The eyes of a toy robot are one glowing red strip in the front of its head. The head is two shells that close on an upright plane. Sizes are from that plane and from the window's centre.

- The window is 14 mm wide and 2.8 mm high. Its lower corners are cut off, to 11.2 mm wide at the bottom edge.
- The head's wall is 1.7 mm thick. Its outside is 12.2 mm in front of the plane at the middle and curves back like an ellipse 22 mm wide.
- The rear shell has two posts, 2.8 mm thick, that end at the plane, 5.2 mm to either side of the centre.
- One 3 mm lamp, 5.15 mm long with a 3.8 mm collar at its back, must light the strip. Its leads go back and down the neck.
- A child will press on it, and it must not fall in or out.
- 200,000 a year.

One moulding in clear red ABS is window, lamp holder and fastening together. The front fills the window with 0.1 to 0.2 mm of play all round and lies 0.3 mm below the head's face, where it is less easily scratched.

Behind the wall is a 1.5 mm flange that reaches 1.2 mm past the window above and below, so the visor can't come out forwards. Two legs, 2 mm thick, run back to the closing plane and meet the rear shell's posts, so it can't be pushed in. Closing the head traps it, with 0.15 mm between flange and wall.

A tube on the back, 5 mm outside and 3.1 mm inside, takes the lamp up to its collar. The lamp has 0.1 mm of play there, so a drop of glue at the collar keeps it from sliding out backwards. About 2.5 mm of red plastic is left in front of the hole, to colour the light. The flange follows the head's curve, and so does the mould's parting. Nothing needs a slide.

With clear, polished faces the lamp would light only about the middle 7 mm of the 14 mm strip, because light that enters through the flat end of the hole spreads at most 41° to either side. So the mould has a fine matt texture, about Ra 1.6 µm, on the visor's front and back and at the end of the hole, to scatter light to the ends. The sides of window, legs, tube and hole have little or no draft and stay smooth, so that they don't drag in the mould. How bright the ends of the strip are must be seen on the first mouldings.

The model, in FreeCAD:

```python
"""Visor. X runs across the head, Y up from the floor and Z forward from the closing plane; the window's centre is at X = 0, Y = 163."""

import math
import FreeCAD as App
import Part
from FreeCAD import Vector

WALL, DRAFT, BOSS_DRAFT = 1.7, 2.0, 0.6
SLIP = 0.1
# Each row is (place along it, half width, depth on +Z)
HELMET = [(151.5, 7.9, 8.2), (154, 9.3, 10.3), (160, 10.8, 11.7), (165, 11.3, 12.4), (170, 10.8, 11.8), (174.4, 10, 9.9), (178, 8.4, 6.6)]
FULL = 0.15  # 0 is an ellipse, 1 nearly square
LEAN = 2  # how far the first and last face lean in
EYE = [(5.6, 161.6), (7, 162.8), (7, 164.4)]
LAMP_D, EYE_LAMP, EYE_LAMP_Z, VISOR_LEG_X = 3.0, (0, 163), 3.9, 5.2


def tan(degrees):
    return math.tan(math.radians(degrees))


def flipped(points):
    return [(-x, y) for x, y in reversed(points)]


def whole(points):
    """A symmetric outline from its one side."""
    return points + [p for p in flipped(points) if p[0]]


def oblong(x0, x1, y0, y1):
    return [(x0, y0), (x1, y0), (x1, y1), (x0, y1)]


def grown(points, by):
    """A polygon with each side moved outward."""
    p = [complex(*q) for q in points]
    way = math.copysign(1, sum((a.conjugate() * b).imag for a, b in zip(p, p[1:] + p[:1])))
    out = [-1j * way * (b - a) / abs(b - a) for a, b in zip(p, p[1:] + p[:1])]
    corners = [q + by * (m + n) / (1 + (m * n.conjugate()).real) for q, m, n in zip(p, out[-1:] + out, out)]
    return [(q.real, q.imag) for q in corners]


def flat(corners):
    return Part.Face(Part.makePolygon(corners + corners[:1]))


def solid(faces):
    """A solid from the faces that enclose it."""
    skin = Part.makeCompound(faces)
    skin.sewShape()
    return Part.Solid(skin.Shells[0])


def prism(points, z0, z1, draft=0.0):
    """A polygon drawn at z0 and carried to z1; it narrows on the way by its draft."""
    a = [Vector(*p, z0) for p in points]
    b = [Vector(*p, z1) for p in grown(points, -abs(z1 - z0) * tan(draft))]
    return solid([flat(a), flat(b)] + [flat([a[k - 1], a[k], b[k], b[k - 1]]) for k in range(len(a))])


def along(stations, values, s, smooth=True):
    """A size between two rows, on a straight line or on a curve that never overshoots them."""
    s = min(max(s, stations[0]), stations[-1])
    k = min(sum(a <= s for a in stations), len(stations) - 1) - 1
    rates = [(v - u) / (b - a) for u, v, a, b in zip(values, values[1:], stations, stations[1:])]
    step = stations[k + 1] - stations[k]
    t = (s - stations[k]) / step
    if not smooth:
        return values[k] + rates[k] * step * t
    slopes = [rates[0], *(2 * p * q / (p + q) if p * q > 0 else 0 for p, q in zip(rates, rates[1:])), rates[-1]]
    return (1 + 2 * t) * (1 - t) ** 2 * values[k] + t * t * (3 - 2 * t) * values[k + 1] + t * (1 - t) * step * ((1 - t) * slopes[k] - t * slopes[k + 1])


def section(s, half, depth, lean):
    """Half an outline across the body, from rim to rim, with draft at both."""
    a, b, c, d, e = (p + (q - p) * FULL for p, q in zip((0.45, 0.77, 0.9, 0.29, 1.2), (0.9, 1, 1, 0.8, 1)))
    high = depth * 128 / (14 * a + 42 * c + 70 * e)
    lean_in = a * high * tan(DRAFT)
    side_of = [(half, 0), (half - lean_in, a * high), (b * (half - lean_in), c * high), (d * (half - lean_in), e * high)]
    curve = Part.BezierCurve()
    curve.setPoles([Vector(u, s + h * lean, h) for u, h in side_of + flipped(side_of)])
    return curve.toShape()


def hull(inset):
    """The front half of the helmet, with its skin moved in by inset."""
    stations = [r[0] for r in HELMET]
    first = stations[0] + inset / math.cos(math.radians(LEAN))
    last = stations[-1] - inset / math.cos(math.radians(LEAN))

    def size(column, s):
        values, rolls = [r[column] for r in HELMET], [math.radians(a) for a in range(-75, 76, 15)]
        return min(along(stations, values, s + inset * math.sin(a)) - inset * math.cos(a) for a in rolls)

    # sections at even steps along the skin, so that the loft doesn't bulge
    fine, count = [first + (last - first) * k / 60 for k in range(61)], 13
    outline = [(s, -size(1, s), size(1, s), size(2, s)) for s in fine]
    run = [0]
    for a, b in zip(outline, outline[1:]):
        run.append(run[-1] + math.hypot(b[0] - a[0], math.dist(a[1:], b[1:]) / 1.5))
    places = [along(run, fine, run[-1] * k / (count - 1), False) for k in range(count)]
    sections = []
    for s in places:
        share = (s - first) / (last - first)
        sections.append(section(s, size(1, s), size(2, s), (1 - 2 * share) * tan(LEAN)))
    skin = Part.makeLoft([Part.Wire([e]) for e in sections], False, False, False, 8)
    ends = (sections[0], sections[-1])
    chords = [Part.makeLine(e.Vertexes[0].Point, e.Vertexes[-1].Point) for e in ends]
    caps = [Part.Face(Part.Wire([e, chord])) for e, chord in zip(ends, chords)]
    rim = [e for e in skin.Edges if abs(e.CenterOfMass.z) < 1e-4]
    base = Part.Face(Part.Wire([rim[0], chords[0], rim[1], chords[1]]))
    return solid(skin.Faces + caps + [base])


def stencil(outline, draft):
    """An outline carried out through the helmet's skin, where it has its drawn size."""
    deep = max(row[2] for row in HELMET)
    return prism(grown(outline, (deep + 2) * tan(draft)), -3, deep + 4, draft)


def raised(high, outline):
    """A panel that stands proud of the helmet's skin, or lies below it where high is negative."""
    return stencil(outline, BOSS_DRAFT).common(hull(-high))


def boss(at, z, d, long=24):
    """A round boss of diameter d at z; it widens toward the skin by its draft."""
    return Part.makeCone(d / 2, d / 2 + long * tan(BOSS_DRAFT), long, Vector(*at, z))


VISOR_LEGS = [(way * VISOR_LEG_X, EYE_LAMP[1]) for way in (1, -1)]
VISOR_FLANGE = oblong(-EYE[-1][0] + 0.4, EYE[-1][0] - 0.4, EYE[0][1] - 1.2, EYE[-1][1] + 1.2)


def make_visor():
    """Its front, its back and the end of the lamp's hole are matt, about Ra 1.6 µm, to spread the light; its sides are smooth."""
    visor = raised(-0.3, grown(whole(EYE), -SLIP))
    visor = visor.fuse(raised(-WALL - 0.15, VISOR_FLANGE)).removeSplitter()
    # the back, with the lamp's socket and two legs
    back = hull(WALL + 1.65)
    for post in [boss(EYE_LAMP, EYE_LAMP_Z + 1, 5)] + [boss(at, -1, 2) for at in VISOR_LEGS]:
        back = back.cut(post)
    visor = visor.cut(back)
    visor = visor.cut(Part.makeCylinder((LAMP_D + SLIP) / 2, 5.5, Vector(*EYE_LAMP, EYE_LAMP_Z)))
    return visor.removeSplitter()


result = make_visor()
Part.show(result)
```
